Design the rod-end cap of an air cylinder, 20,000 a year, 58 mm wide at most. Positions run outward from the barrel's end. The barrel has a 40 bore and a 42.3 x 2.1 recess for a 39.5 x 1.5 O-ring. The piston's bumper lands at -5. A 20 mm cushion sleeve reaches 18.5, through a seal that needs a 26 mm groove from -3 to 2. The mounting face is at 27, with a 35 d11 boss.

The 16 mm rod needs a 16 x 22 x 16 bush and a 16 x 26 x 10 snap-in seal, and its flats begin at 49. Four M6 screws on a 38 square have heads 9.8 x 22, ending just under the mounting face. On top go a G1/4 port and an M5 x 0.5 needle that throttles the trapped air through a 2 mm seat, under an 8 x 1.3 bush. Switches slide past both sides, 4.8 to 11.2 off the mid-plane. Air reaches 14 bar.

So many passages in 27 mm point to pressure die casting, in A380, with seats, spigot and threads machined afterwards. The cushion pocket is a central tube, 22 at its mouth. Round it the die cores four kidneys, which keep the walls thin. The needle crosses the top kidney to its seat in the tube, so the trapped air needs no drilled and plugged duct. Two more pockets lighten the underside.

Bush and seal follow each other from 22 to 48, which ends the nose 1 mm before the rod's flats. The spigot is 39.95 and squeezes the O-ring by 22%. Screw wells 22.5 deep put the heads 0.5 below the face and leave 4.5 of metal under them. The boss's root is undercut, so a sharp-edged mounting lies flat. Recessed sides let the switches in, with a wedge-shaped rib between them. The spigot is only 0.9 thick outside the kidneys.

The model, in build123d:

```python
"""Front cap."""

from math import cos, radians, sin, tan
from build123d import *

BORE = 40
SCREW_SQUARE = 38
BOSS_D, BOSS_L = 34.9, 4  # centring boss 35 d11
UNDERCUT_D, UNDERCUT_FLOOR, UNDERCUT_L = 34.1, 0.5, 1.5  # at the boss's root, so that a mounting with a sharp 35 H11 bore lies flat
PORT_D = 13.16
PLAY = 0.05  # off the shaft, in running and slip fits
HEIGHT, CORNER_R = 53, 7.5
TOP = HEIGHT / 2
CAP_L, CAP_W, DRAFT, EDGE_R = 27, 54, 1, 0.8
RECESS_X, RECESS_W, RECESS_R, LOBE_R = 21.5, 24, 1, 2
WEDGE_W, WEDGE_TIP_W, WEDGE_TIP_X, WEDGE_L, WEDGE_R = 9.5, 8, 20.9, 26, 1
NOSE_L, NOSE_D, NOSE_R = 21, 34, 1
WELL_D, WELL_L, SCREW_HOLE_D = 10.5, 22.5, 6.4  # wells for the screws' heads
PORT_X, PORT_CHAMFER_D = 5, 14
PORT_Z = 12.5
PORT_TAP_L, PORT_CORE_D, PORT_CORE_L = 16, 11.8, 18  # 12.5 of full thread and the tap's lead; the core hole opens into the pocket
SPIGOT_D = BORE - PLAY
SPIGOT_L = 5
CORE_DRAFT, CORE_R = 1, 0.6  # on what the die cores along the axis
POCKET_D = 22
FRONT_POCKET_Z = 20.5
CUSHION_GROOVE_D, CUSHION_GROOVE_W, CUSHION_GROOVE_Z = 26, 5, -3
KIDNEY_D, KIDNEY_BORE, KIDNEY_R, PORT_BOSS_W = 38.2, 27.8, 1.2, 14.6  # a ring of kidneys cores out the metal round the pocket
KIDNEY_Z, SHORT_KIDNEY_Z = 23, 3.5  # their floors; the short one ends before the port
KIDNEYS = (-30, 60, KIDNEY_Z), (56, 90, SHORT_KIDNEY_Z), (90, 133, KIDNEY_Z), (142, 210, KIDNEY_Z)  # from and to in degrees, and floor
CORING_W, CORING_L, CORING_Z, CORING_RIB, CORING_R, CORING_DRAFT = 9, 20, 13.5, 3, 3.5, 3  # two pockets in the underside
CAST_WALL, CORING_FLOOR_R = 4, 1.5  # the wall that they leave round the cushion pocket
ROD_HOLE_D = 17
GUIDE_D = 22
GUIDE_Z = 22
SEAL_D, SEAL_SEAT_L, SEAL_MOUTH_D, SEAL_LEAD_L = 26, 10, 27.4, 2  # the mouth is wider than the free lip
SEAL_GROOVE_D, SEAL_GROOVE_W, SEAL_GROOVE_AT, SEAL_RAMP_L = 27.6, 2, 5, 1.5  # above the seat's floor, with a ramp for the lip
NEEDLE_X = -7.5
NEEDLE_Z = 7
NEEDLE_LIFT = 1.5
STAKE_D, STAKE_L = 9, 0.3  # a punch sinks the seat's rim and drives it over the bush's chamfer
NEEDLE_BUSH_D = 8
NEEDLE_BUSH_L = 1.3
NEEDLE_BUSH_CHAMFER = 0.6
NEEDLE_THREAD = 5
NEEDLE_PITCH = 0.5
NEEDLE_TAP_DEPTH = 11.5
GLAND_D, GLAND_MOUTH_D, GLAND_LEAD_ANGLE = 6.5, 7.2, 30
COLLAR_L = 2.8
SEAT_D, SEAT_DEPTH, SEAT_BEDDING = 2, 15.5, 0.1  # the cone beds in no further: then the collar lands on the gland's floor
CHAMFER = 0.3
SEAL_Z = CAP_L + NOSE_L - SEAL_SEAT_L
BUSH_DEPTH = STAKE_L + NEEDLE_BUSH_L
COLLAR_Z = -BUSH_DEPTH - NEEDLE_LIFT
GLAND_DEPTH = COLLAR_L - COLLAR_Z + SEAT_BEDDING
GLAND_LEAD_L = (GLAND_MOUTH_D - GLAND_D) / 2 / tan(radians(GLAND_LEAD_ANGLE))
BOSS_ROOT = (UNDERCUT_D, CAP_L), (UNDERCUT_D, CAP_L + UNDERCUT_FLOOR), (BOSS_D, CAP_L + UNDERCUT_L)
SPIGOT_OUTLINE = (SPIGOT_D - 2 * CHAMFER, -SPIGOT_L), (SPIGOT_D, CHAMFER - SPIGOT_L), (SPIGOT_D, 0)
CAP_TOP = Plane((0, TOP, 0), x_dir=(1, 0, 0), z_dir=(0, 1, 0))
CORNERS = GridLocations(SCREW_SQUARE, SCREW_SQUARE, 2, 2).local_locations
UP = (Align.CENTER, Align.CENTER, Align.MIN)


def section(*points):
    """Half the section of a round piece, from (diameter, z) points."""
    with BuildSketch(Plane.XZ) as half:
        with BuildLine():
            Polyline([(d / 2, z) for d, z in points], close=True)
        make_face()
    return half.sketch


def band(inner, outer, z, length):
    """Half the section of a ring or groove."""
    return section((inner, z), (outer, z), (outer, z + length), (inner, z + length))


def make_cap_block():
    """The outside of both caps, as cast: sensors slide in through the recesses on either side of the wedge."""
    with BuildPart() as block:
        with BuildSketch():
            Rectangle(CAP_W, HEIGHT)
            with Locations((-CAP_W / 2, 0), (CAP_W / 2, 0)):
                Rectangle(CAP_W - 2 * RECESS_X, RECESS_W, mode=Mode.SUBTRACT)
        extrude(amount=CAP_L)
        draft([f for f in faces() if abs(f.normal_at().Z) < 0.5 and abs(f.center().Y) < TOP - 1], Plane.XY, DRAFT)
        rising = [e for e in edges() if abs(e.center().Z - CAP_L / 2) < 1]
        corners = [e for e in rising if abs(e.center().Y) > TOP - 1]
        roots = [e for e in rising if abs(e.center().X) < RECESS_X]
        fillet(corners, CORNER_R)
        fillet(roots, RECESS_R)
        fillet([e for e in rising if e not in corners + roots], LOBE_R)
        fillet(edges().group_by(Axis.Z)[-1], EDGE_R)
        with BuildSketch():
            RectangleRounded(CAP_W, WEDGE_W, WEDGE_R)
        with BuildSketch(Plane.XY.offset(WEDGE_L)):
            RectangleRounded(2 * WEDGE_TIP_X, WEDGE_TIP_W, WEDGE_R)
        loft(ruled=True)
    return block.part


def make_coring():
    """What the die cores out of each cap's underside, on both sides of a rib and up to the wall of the cushion pocket."""
    with BuildPart() as coring:
        with BuildSketch(Plane.XZ.offset(TOP)):
            with Locations((0, CORING_Z)), GridLocations(CORING_W + CORING_RIB, 0, 2, 1):
                RectangleRounded(CORING_W, CORING_L, CORING_R)
        extrude(amount=-TOP, taper=CORING_DRAFT)
        Cylinder(POCKET_D / 2 + CAST_WALL, CAP_L, align=UP, mode=Mode.SUBTRACT)
        split(bisect_by=Plane.XZ.offset(POCKET_D / 2))
        fillet(edges().filter_by_position(Axis.Y, -POCKET_D / 2 - CAST_WALL, 0), CORING_FLOOR_R)
    return coring.part


def make_core(outline, floor):
    """What a drafted core leaves free, from the spigot's face to its floor."""
    mouth = Plane.XY.offset(-SPIGOT_L)
    with BuildPart() as core:
        extrude(mouth * outline, SPIGOT_L + floor, dir=(0, 0, 1))
        draft(faces() - faces().filter_by(Plane.XY), mouth, CORE_DRAFT)
        fillet(edges().group_by(Axis.Z)[-1], CORE_R)
    return core.part


def make_inner_cores(pocket_z):
    """The cushion pocket and the ring of kidneys round it. The deep ones pass the port's boss; the top one leads the trapped air to the needle."""
    with BuildSketch() as pocket:
        Circle(POCKET_D / 2)
    cores = [make_core(pocket.sketch, pocket_z)]
    for start, end, floor in KIDNEYS:
        with BuildSketch() as kidney:
            Circle(KIDNEY_D / 2)
            Circle(KIDNEY_BORE / 2, mode=Mode.SUBTRACT)
            Polygon((0, 0), *[(BORE * cos(radians(a)), BORE * sin(radians(a))) for a in (start, end)], align=None, mode=Mode.INTERSECT)
            if floor > PORT_Z:
                with Locations((PORT_X, TOP / 2)):
                    Rectangle(PORT_BOSS_W, TOP, mode=Mode.SUBTRACT)
            fillet(vertices(), KIDNEY_R)
        cores.append(make_core(kidney.sketch, floor))
    return cores


def make_cap(pocket_z, staked):
    """What both caps share: spigot, coring, cushion pocket, port, needle seat and screw holes."""
    with BuildPart() as cap:
        add(make_cap_block())
        revolve(section((0, -SPIGOT_L), *SPIGOT_OUTLINE, (0, 0)), Axis.Z)
        add(make_coring(), mode=Mode.SUBTRACT)
        add(make_inner_cores(pocket_z), mode=Mode.SUBTRACT)
        revolve(band(0, CUSHION_GROOVE_D, CUSHION_GROOVE_Z, CUSHION_GROOVE_W), Axis.Z, mode=Mode.SUBTRACT)
        with Locations((0, 0, CAP_L)), Locations(CORNERS):
            CounterBoreHole(SCREW_HOLE_D / 2, WELL_D / 2, WELL_L)
        with Locations(CAP_TOP * Pos(PORT_X, -PORT_Z)):
            CounterSinkHole(PORT_D / 2, PORT_CHAMFER_D / 2, PORT_TAP_L, 90)
            Hole(PORT_CORE_D / 2, PORT_CORE_L)
        with Locations(CAP_TOP * Pos(NEEDLE_X, -NEEDLE_Z)):
            add(make_needle_hole(staked), mode=Mode.SUBTRACT)
    return cap.part


def make_needle_hole(staked):
    """From the top: the bush's seat, the O-ring's gland, the thread into the kidney, and beyond that the seat into the pocket."""
    rim = ((STAKE_D, 0), (STAKE_D, -STAKE_L), (NEEDLE_BUSH_D - 2 * NEEDLE_BUSH_CHAMFER, -STAKE_L),
           (NEEDLE_BUSH_D, -STAKE_L - NEEDLE_BUSH_CHAMFER)) if staked else ((NEEDLE_BUSH_D, 0),)
    core = NEEDLE_THREAD - NEEDLE_PITCH
    with BuildPart() as hole:
        revolve(section((0, 0), *rim, (NEEDLE_BUSH_D, -BUSH_DEPTH), (GLAND_MOUTH_D, -BUSH_DEPTH), (GLAND_D, -BUSH_DEPTH - GLAND_LEAD_L), (GLAND_D, -GLAND_DEPTH),
                        (NEEDLE_THREAD, -GLAND_DEPTH), (NEEDLE_THREAD, -NEEDLE_TAP_DEPTH), (core, -NEEDLE_TAP_DEPTH), (core, -SEAT_DEPTH),
                        (SEAT_D, -SEAT_DEPTH), (SEAT_D, 4 - TOP), (0, 4 - TOP)), Axis.Z)
    return hole.part


def make_nose():
    """The front cap's nose beyond the centring boss, as cast."""
    with BuildPart() as nose:
        revolve(section((0, CAP_L + BOSS_L), (BOSS_D, CAP_L + BOSS_L), (NOSE_D, CAP_L + NOSE_L), (0, CAP_L + NOSE_L)), Axis.Z)
        fillet(edges().sort_by(Axis.Z)[-1], NOSE_R)
    return nose.part


staked = True

end, groove = CAP_L + NOSE_L, SEAL_Z + SEAL_GROOVE_AT
with BuildPart() as cap:
    add(make_cap(FRONT_POCKET_Z, staked))
    revolve(section((0, CAP_L), *BOSS_ROOT, (BOSS_D, CAP_L + BOSS_L), (0, CAP_L + BOSS_L)), Axis.Z)
    add(make_nose())
    revolve(section((0, FRONT_POCKET_Z), (ROD_HOLE_D, FRONT_POCKET_Z), (ROD_HOLE_D, GUIDE_Z), (GUIDE_D, GUIDE_Z), (GUIDE_D, SEAL_Z), (SEAL_D, SEAL_Z),
                    (SEAL_D, groove - SEAL_RAMP_L), (SEAL_GROOVE_D, groove), (SEAL_GROOVE_D, groove + SEAL_GROOVE_W), (SEAL_D, groove + SEAL_GROOVE_W),
                    (SEAL_D, end - SEAL_LEAD_L), (SEAL_MOUTH_D, end), (0, end)), Axis.Z, mode=Mode.SUBTRACT)

result = cap.part
```
